One-sided control arm for a micro servo, pushed on by hand and then screwed down. It pulls a pushrod on a model's rudder or steering.

- Output: 20-tooth spline of glass-filled nylon, 4.8 mm over crests and 4.35 mm at roots, standing 3.2 mm above a flat housing that the arm must not rub.
- Screw: 2 mm thread, 5 mm long under a 6.2 mm flange. It should enter the output by 4 mm.
- Links: 0.8 mm wire, in steps of 2 mm from about 6 mm to nearly 16 mm from the axis.
- Torque: up to 0.15 N m at any of these holes.
- Nothing may reach further than 20 mm from the axis.
- No play on the spline.
- Used outdoors, in dry or damp air.
- 1,000,000 a year.

The arm is moulded in acetal, which is tough enough to be pushed over a spline slightly too large for it. The socket is 0.03 mm tight and 3 mm deep. With the spline's tip on its floor, the hub stays 0.2 mm above the housing. The floor is 1 mm thick, so the 5 mm screw enters the output by 4 mm.

An arm of plain nylon does not stay free of play in damp air. Nylon grows there by about 1.4%, or 0.07 mm across the socket, and the glass-filled output by about half as much, so the 0.03 mm is used up. Acetal grows by only 0.2% or 0.01 mm. As the output grows by about 0.03 mm inside it, the socket is about 0.05 mm tight in damp air. That stretches it by about 1%, which acetal bears. The arm pushes on with some 40 N dry and 60 N damp, which a thumb can give.

The hub is 6.9 mm across, which leaves about 1 mm round the spline. From there the arm tapers to a round tip of 2.1 mm radius, since the bending moment falls toward the link. It is 1.4 mm thick. With the load at the last hole, the arm sees 117 N mm at the hub's edge, where it is 6.3 mm wide. That is about 12.5 MPa, easy for acetal.

Six 1 mm holes lie from 5.8 to 15.8 mm, and the tip ends at 17.9 mm.

The part in CadQuery (millimetres):

```python
"""Single horn. z = 0 is the face away from the servo; the socket opens at z = 4, toward the housing."""

from math import asin, cos, pi, sin
import cadquery as cq

EDGE_R = 0.3
SPLINE_D = 4.8
SPLINE_ROOT = 4.35
SPLINE_TEETH = 20
HUB_R, HUB_H, ARM_T, TIP_R = 3.45, 4, 1.4, 2.1
SOCKET_DEPTH, SOCKET_TIGHT = 3, 0.03  # in acetal, the horn pushes onto the spline with some 40 N
SINGLE_ARM = 15.8
LINK_HOLE, LINK_PITCH, HORN_SCREW_HOLE = 1, 2, 2.2


def polar(r, angle):
    return r * cos(angle), r * sin(angle)


def serration(tight=0.0):
    """The spline's outline; with an interference, the socket's."""
    step = 2 * pi / SPLINE_TEETH
    crest, root = (SPLINE_D - tight) / 2, (SPLINE_ROOT - tight) / 2
    return [polar(r, (k + at) * step) for k in range(SPLINE_TEETH) for r, at in ((crest, -0.12), (crest, 0.12), (root, 0.4), (root, 0.6))]


def arm(length, root_r):
    """One arm of a horn along +x: straight flanks from its root circle to its round tip."""
    lean = pi / 2 - asin((root_r - TIP_R) / length)
    (x0, y0), (x1, y1) = polar(root_r, lean), polar(TIP_R, lean)
    return (
        cq.Workplane("XY")
        .moveTo(x0, y0)
        .threePointArc((-root_r, 0), (x0, -y0))
        .lineTo(length + x1, -y1)
        .threePointArc((length + TIP_R, 0), (length + x1, y1))
        .close()
        .extrude(ARM_T)
    )


hub = cq.Workplane("XY").circle(HUB_R).extrude(HUB_H).faces(">Z").edges().fillet(EDGE_R)

socket = (
    cq.Workplane("XY")
    .workplane(offset=HUB_H)
    .polyline(serration(SOCKET_TIGHT))
    .close()
    .extrude(-SOCKET_DEPTH)
)
lead_in = (
    cq.Workplane("XZ")
    .polyline([
        (0, HUB_H - 0.45),
        (SPLINE_ROOT / 2 - 0.1, HUB_H - 0.45),
        (SPLINE_D / 2 + 0.15, HUB_H),
        (0, HUB_H),
    ])
    .close()
    .revolve(360, (0, 0, 0), (0, 1, 0))
)

count = int((SINGLE_ARM - HUB_R - 1.4 * LINK_HOLE) / LINK_PITCH) + 1
screw_hole = cq.Workplane("XY").circle(HORN_SCREW_HOLE / 2).extrude(HUB_H)
link_holes = (
    cq.Workplane("XY")
    .pushPoints([(SINGLE_ARM - k * LINK_PITCH, 0) for k in range(count)])
    .circle(LINK_HOLE / 2)
    .extrude(HUB_H)
)

result = (
    arm(SINGLE_ARM, HUB_R)
    .union(hub)
    .cut(socket)
    .cut(lead_in)
    .cut(screw_hole)
    .cut(link_holes)
)
```
